This wall parts an analyser's wet side from its electronics, and carries the traverse that moves the gel.

- Datum, mm: x=0 middle, y=0 front, z=0 bench.
- Front face y=232, standing on the pan floor, z=26.5. M4 screws from below: y=246, x=-203, -180, 70, 180.
- Cover sides slide past at x=±223.5; M4 screws at y=246, z=75 and 360.
- Deck flange on the front: M4 screws at z=177, x=-190, ±55, 203.
- Traverse rail on the front: 360 long, centred x=-13, z=290, M3 holes every 25. Drive force 5 N.
- NEMA 17 belt motor behind, x=190, z=335, adjustable by ±2 along x.
- Power supply behind: x ±48.5, centred z=290; M3 screws from the front, x=±38.5, z=231.5 and 348.5.
- High-voltage module behind: M3 screws at x=75 and 145, z=190.
- Also on the front: belt idler on an M4 screw, x=-206, z=335; the traverse's M3 stop posts, x=-196.5 and 170.5, z=290; its home switch, M2 screws at x=145.8, z=215.75 and 225.25, adjustable by ±1.5 along x.
- M4 earth studs: x=-175, z=130, and x=-206, z=225.
- Passing through: drip tray, x -142 to 48, up to z=38.5; 32 mm flue, x=-143, z=68; three 27.5 mm pump motors, x=-104, -46, 12, z=128, each with an M3 screw 24 mm to either side; the pumps' hoses; wires, some through a grommet in a 20 mm hole, x=195, z=210; cooling air.
- 150 a year.

The front has to stay flat for the rail, so all three flanges turn back, 23 mm deep: one on the pan floor and one up each side. The sheet is 3 mm aluminium 5052-H32, laser cut, bent and tapped. It gives the rail's M3 screws six turns, while the M4 screws of pan, cover and deck get clinch nuts. The idler's screw and the earth studs pass through plain holes and take loose nuts.

The side flanges stand at x=±223, which leaves the cover 0.5 mm to slide.

Only six of the rail's holes are used. The screws come out behind the sheet, and the nearest ones, at x=-63 and 62, miss the power supply.

An arch from x=-168 to 51, 100 mm above the bench at its top, lets tray and flue through. It also cuts the floor flange, so that the tray can lie flat on the pan. A second opening, 135 x 90 mm, passes wires and air. Pump holes are 29 mm. The motor's holes are slots with 4 mm of travel, to tighten the belt.

The part in FreeCAD (millimetres):

```python
"""Bulkhead."""

import FreeCAD as App
import Part
from FreeCAD import Vector

HALF = 225
FOOT_H = 25
SKIN, PLATE = 1.5, 3  # steel covers, aluminium chassis
INNER = HALF - SKIN
FLOOR_Z = FOOT_H + SKIN
WALL_Y, WALL_TOP, FLANGE = 232, 378, 23
BACK_Y = WALL_Y + PLATE
GROMMET_HOLE = 20
SIDE_X = INNER - 0.5
CLINCH_D = 5.4
PUMP_X = (-104, -46, 12)
PUMP_Z = 128
PUMP_EARS = 48
TRAY_X = (-142, 48)
TANK_X = -68
RAIL_PITCH = 25
BLOCK_L = 45.4
X_RAIL_L = 360
X_RAIL_X = -13
X_RAIL_Z = 290
BELT_X = (-206, 190)
BELT_Z = 335
HOOK_X = 8
STOP_D = 6
STOP_GAP = 0.5
X_DOG = (-10, 218)
CAR_X = TANK_X - HOOK_X
X_RANGE = [X_RAIL_X + s * ((X_RAIL_L - BLOCK_L) / 2 + STOP_GAP) - CAR_X for s in (-1, 1)]
NEMA17 = (42.3, 34, 31)
SWITCH_FREE, SWITCH_IN, PLUNGER_X = 8.9, 0.9, -2.5
X, Y, Z = Vector(1, 0, 0), Vector(0, 1, 0), Vector(0, 0, 1)
SIDES = (-1, 1)


def pad(outline, way):
    """Extrudes an outline of corners (x, y, z) or (x, y, z, radius) along a vector."""
    points = [Vector(*p[:3]) for p in outline]
    solid = Part.Face(Part.makePolygon(points + points[:1])).extrude(way)
    for corner, point in zip(outline, points):
        if corner[3:]:
            middle = point + way * 0.5
            edges = [e for e in solid.Edges if (e.CenterOfMass - middle).Length < 1e-4]
            solid = solid.makeFillet(corner[3], edges)
    return solid


def bore(d, points, into=Y):
    """Holes through one sheet, from points on its outer face."""
    return [Part.makeCylinder(d / 2, PLATE + 2, p - into, into) for p in points]


def on_wall(places):
    return [Vector(x, WALL_Y, z) for x, z in places]


def slot(length, d, x, z):
    """A slot through the wall, with its length between centres along x."""
    a, r, y = length / 2, d / 2, WALL_Y - 1
    p = [Vector(x - a, y, z - r), Vector(x + a, y, z - r), Vector(x + a, y, z + r), Vector(x - a, y, z + r)]
    wire = Part.Wire([
        Part.LineSegment(p[0], p[1]).toShape(),
        Part.Arc(p[1], Vector(x + a + r, y, z), p[2]).toShape(),
        Part.LineSegment(p[2], p[3]).toShape(),
        Part.Arc(p[3], Vector(x - a - r, y, z), p[0]).toShape(),
    ])
    return Part.Face(wire).extrude(Y * (PLATE + 2))


def slots(d, places):
    """Screw holes that leave 1.5 of setting each way along x."""
    return [slot(3, d, x, z) for x, z in places]


# Places on the wall are (x, z)
X_MOTOR = (BELT_X[1], BELT_Z)
IDLER = (BELT_X[0], BELT_Z)
PRESSED = SWITCH_FREE - SWITCH_IN
X_SWITCH = (CAR_X + X_RANGE[1] + X_DOG[0] + STOP_D / 2 + PRESSED, X_DOG[1] - PLUNGER_X)
SUPPLY, HV_UNIT = (0, 290), (110, 190)
PUMPS = [(x, PUMP_Z) for x in PUMP_X]
GROMMET = (195, 210)
X_STOPS = [(X_RAIL_X + s * ((X_RAIL_L + STOP_D) / 2 + STOP_GAP), X_RAIL_Z) for s in SIDES]
WALL_SCREWS = [Vector(x, WALL_Y + 14, FLOOR_Z) for x in (-203, -180, 70, 180)]
DECK_SCREWS = [(x, 177) for x in (-190, -55, 55, 203)]
SUPPLY_SCREWS = [(SUPPLY[0] + x, SUPPLY[1] + z) for z in (-58.5, 58.5) for x in (-38.5, 38.5)]
HV_SCREWS = [(HV_UNIT[0] + s * 35, HV_UNIT[1]) for s in SIDES]
PUMP_SCREWS = [(x + s * PUMP_EARS / 2, z) for x, z in PUMPS for s in SIDES]
SWITCH_SCREWS = [(X_SWITCH[0], X_SWITCH[1] + s * 4.75) for s in SIDES]
EARTHS = {"wall": (-175, 130), "bay": (-206, 225)}
X_RAIL_SCREWS = [(X_RAIL_X + k * RAIL_PITCH, X_RAIL_Z) for k in (-7, -5, -2, 3, 5, 7)]

# Sheet metal, bent to an inner radius of its own thickness
EDGE_Y = WALL_Y + FLANGE
SIDE_Z = FLOOR_Z + 10
BEND = 2 * PLATE
channel = pad(
    [
        (-SIDE_X, EDGE_Y, SIDE_Z),
        (-SIDE_X, WALL_Y, SIDE_Z, BEND),
        (SIDE_X, WALL_Y, SIDE_Z, BEND),
        (SIDE_X, EDGE_Y, SIDE_Z),
        (SIDE_X - PLATE, EDGE_Y, SIDE_Z),
        (SIDE_X - PLATE, BACK_Y, SIDE_Z, PLATE),
        (-SIDE_X + PLATE, BACK_Y, SIDE_Z, PLATE),
        (-SIDE_X + PLATE, EDGE_Y, SIDE_Z),
    ],
    Z * (WALL_TOP - SIDE_Z),
)
foot = pad(
    [
        (-INNER + 10, EDGE_Y, FLOOR_Z),
        (-INNER + 10, WALL_Y, FLOOR_Z, BEND),
        (-INNER + 10, WALL_Y, SIDE_Z),
        (-INNER + 10, BACK_Y, SIDE_Z),
        (-INNER + 10, BACK_Y, FLOOR_Z + PLATE, PLATE),
        (-INNER + 10, EDGE_Y, FLOOR_Z + PLATE),
    ],
    X * (2 * (INNER - 10)),
)
strip = Part.makeBox(2 * (SIDE_X - BEND), PLATE, SIDE_Z - FLOOR_Z - BEND, Vector(-SIDE_X + BEND, WALL_Y, FLOOR_Z + BEND))
wall = channel.fuse([strip, foot]).removeSplitter()

cuts = []
arch = [(-168, 0), (TRAY_X[1] + 3, 0), (TRAY_X[1] + 3, 42, 12), (20, 100, 12), (-168, 100, 12)]  # for tray, flue and hoses
vent = [(60, 60, 12), (195, 60, 12), (195, 150, 12), (60, 150, 12)]  # for wires and cooling air
for opening in arch, vent:
    cuts.append(pad([(x, WALL_Y - 1, z, *r) for x, z, *r in opening], Y * (FLANGE + 2)))

# the motor slides to tighten the belt
cuts.append(slot(4, 22.5, *X_MOTOR))
for i in SIDES:
    for j in SIDES:
        cuts.append(slot(4, 3.4, X_MOTOR[0] + i * NEMA17[2] / 2, X_MOTOR[1] + j * NEMA17[2] / 2))

cuts += bore(29, on_wall(PUMPS))
cuts += bore(GROMMET_HOLE, on_wall([GROMMET]))
cuts += bore(3.4, on_wall(SUPPLY_SCREWS))
for s in SIDES:
    cuts += bore(CLINCH_D, [Vector(s * SIDE_X, WALL_Y + 14, z) for z in (75, 360)], X * -s)
cuts += bore(CLINCH_D, WALL_SCREWS, Z)
cuts += bore(CLINCH_D, on_wall(DECK_SCREWS))
cuts += bore(4.5, on_wall([EARTHS["wall"], EARTHS["bay"]]))
cuts += bore(4, on_wall([IDLER]))
cuts += bore(3, on_wall(X_RAIL_SCREWS + X_STOPS + HV_SCREWS + PUMP_SCREWS))
cuts += slots(2.4, SWITCH_SCREWS)

result = wall.cut(cuts)
Part.show(result)
```
